A small helicopter's engine sits under a 10 mm mounting plate, and the front of that plate has to be hung from the 2.5 mm side plates of the frame, one link at each side (300 a year). Measured from the mounting plate's top face and its 5.5 mm hole, the side plate's inner face lies 6 mm outboard, and its two 5.5 mm high slots are centred 45 and 61 mm up; their end radii are centred 2 mm forward and 4 mm aft of the hole, because the engine slides to tension a belt. A fan of 55 mm radius turns close by, its axis 34 mm inboard of the hole and 62 mm aft, and each link carries about 100 N when the engine shakes at 5 g, in warm air with dust and spray.

The load is small: 100 N on the 7 × 12 mm left beside a cross hole is 1.2 MPa. Threads and access set the size, so I use 12 mm square 6061-T6 bar, sawn to 68 mm, drilled, tapped and black anodised.

Half of 12 mm is the 6 mm from hole to side plate, so one flat lies against the plate without a spacer. The lower end has an M5 thread 12 mm deep for a screw from below, with 3.5 mm of metal round it. Two M5 cross threads at 45 and 61 mm meet the slots. Two screws, 16 mm apart, keep the bar upright; on one it could swing. The bar ends 7 mm above the upper screw.

The nearest corner stands 62.6 mm from the fan's axis, which leaves 7.6 mm to its rim.

The model, in FreeCAD:

```python
"""Engine hanger."""

import FreeCAD as App
import Part
from FreeCAD import Vector

PITCH = {2.5: 0.45, 3: 0.5, 4: 0.7, 5: 0.8, 6: 1, 8: 1.25}
HANGER_W = 12
HANGER_L = 68
HANGER_SCREWS = (45, 61)
X = Vector(1, 0, 0)
Z = Vector(0, 0, 1)


def cylinder(at, way, d, length):
    return Part.makeCylinder(d / 2, length, Vector(*at), way)


def tapped(body, at, way, d, depth):
    """A blind thread with its tapping hole."""
    body = body.cut(cylinder(at, way, d, depth))
    return body.cut(cylinder(at, way, round((d - PITCH[d]) * 20) / 20, depth + 2 * PITCH[d]))


hanger = Part.makeBox(HANGER_W, HANGER_W, HANGER_L, Vector(-HANGER_W / 2, -HANGER_W / 2, 0))
hanger = tapped(hanger, (0, 0, 0), Z, 5, 12)
for z in HANGER_SCREWS:
    hanger = hanger.cut(cylinder((-HANGER_W / 2, 0, z), X, 5, HANGER_W))

result = hanger.removeSplitter()
Part.show(result)
```
